The socket holds a drone's fixed mast in the fuselage and carries the upper motor's stator. Heights are along the mast from the upper rotor's plane, in mm.

- Mast: 11.98 across, threaded from z 77.5 to its end at 86, for a nut 6 thick that draws it up. An M3 cross screw from aft enters its slot at z 75.
- Bearing: its inner ring, 14.9 outside, ends at z 21 and must be clamped. The outer ring, 15.4 inside, turns. So does a snap ring of 18.2 bore just above.
- Stator: bore 16, stack from z 30 to 40, outside 40. Its coils are 21 inside and reach z 43. Three leads rise 16 from the axis.
- Floor: top at z 68, a 41 hole, four M3 screws on a 40 square.

Stator torque peaks at 0.7 N m. Landing brings 14 N sideways at z −20. The socket must lift out upward with its stator. 40 a year.

Everything here shares one axis, so this is a turned part, in 6061 and anodised. The 12 mm bore runs right through, and the nut clamps mast, bearings and socket into one column.

The nose is 14.5 mm across, so it presses on the bearing's inner ring and clears the turning one. It widens to 15.96 mm for the bonded stator, whose stack stops against an 18 mm shoulder. That stem still passes inside the coils. Near the floor it grows to 20 mm, which leaves 4 mm of wall for the cross screw.

The flange is 4 mm thick and milled to a cross with 8 mm arms. The gaps between the arms let the motor leads up. On landing, 14 N at 88 mm gives about 15 N a screw, and an arm sees about 13 MPa (15 × 18 / 21). Since the flange lies on top of the floor, socket and stator lift out together.

The part in build123d (millimetres):

```python
"""Mast socket."""

import math
from build123d import *

CLEAR = {2: 2.4, 3: 3.4}  # clearance holes
SEAM_Z = 68  # top of the floor, on which the flange lies
LIFT_MOTOR = dict(bell=46.4, height=25, plate=4, stator=40, stack=10, tube=12, shaft=4, stud=4, circle=25, screw=3, seat=18, seat_t=5, seat_screws=12)  # 4010
MAST_D = 12
BEARING_W = 5
BEARING_Z = (4, 16)
STATOR_Z = 30
STATOR_BORE = 16
SOCKET_D, SOCKET_NOSE_D, SOCKET_TOP, SOCKET_FLANGE_T = 20, 14.5, 79, 4
SOCKET_STEM_D, SOCKET_ROOT = 18, 58  # it is thinner below this height
SOCKET_SCREWS, SOCKET_ARM_W, SOCKET_PIN_Z = 40, 8, 75
BREAK = 0.4  # lead-in chamfers
SOCKET_FLANGE_TOP = SEAM_Z + SOCKET_FLANGE_T
SOCKET_NOSE, SOCKET_SHOULDER = BEARING_Z[1] + BEARING_W, STATOR_Z + LIFT_MOTOR["stack"]
SOCKET_SEAT_D = STATOR_BORE - 0.04
UP = (Align.CENTER, Align.CENTER, Align.MIN)


def pairs(points):
    """The points of the right side, each with its mirror image."""
    return [(side * x, y) for x, y in points for side in (1, -1)]


def corners(width, length, y=0):
    return pairs([(width / 2, y - length / 2), (width / 2, y + length / 2)])


def socket_screws():
    return corners(SOCKET_SCREWS, SOCKET_SCREWS)


def turned(profile):
    """The section through the axis z of a turned piece, from (diameter, height)."""
    with BuildSketch(Plane.XZ) as section:
        Polygon(*[(d / 2, z) for d, z in profile], align=None)
    return section.sketch


def socket_flange():
    with BuildSketch() as cross:
        for angle in (45, -45):
            SlotCenterToCenter(SOCKET_SCREWS * math.sqrt(2), SOCKET_ARM_W, rotation=angle)
        fillet(cross.vertices().sort_by_distance((0, 0, 0))[:4], 12)
        Circle(SOCKET_SEAT_D / 2, mode=Mode.SUBTRACT)  # the stem passes here
    return cross.sketch


with BuildPart() as socket:
    revolve(turned([(MAST_D, SOCKET_NOSE), (SOCKET_NOSE_D, SOCKET_NOSE), (SOCKET_NOSE_D, STATOR_Z - 2), (SOCKET_SEAT_D, STATOR_Z), (SOCKET_SEAT_D, SOCKET_SHOULDER),
                    (SOCKET_STEM_D, SOCKET_SHOULDER), (SOCKET_STEM_D, SOCKET_ROOT - 2), (SOCKET_D, SOCKET_ROOT), (SOCKET_D, SOCKET_TOP), (MAST_D, SOCKET_TOP)]), Axis.Z)
    chamfer([socket.edges().group_by(Axis.Z)[0].sort_by(SortBy.RADIUS)[0], socket.edges().group_by(Axis.Z)[-1].sort_by(SortBy.RADIUS)[-1]], BREAK)
    extrude(socket_flange().moved(Pos(0, 0, SEAM_Z)), amount=SOCKET_FLANGE_T, dir=(0, 0, 1))
    with Locations(*[(x, y, SOCKET_FLANGE_TOP) for x, y in socket_screws()]):
        Hole(CLEAR[3] / 2)
    with Locations(Location((0, 0, SOCKET_PIN_Z), (-90, 0, 0))):
        Cylinder(3 / 2, SOCKET_D, align=UP, mode=Mode.SUBTRACT)

result = socket.part
```
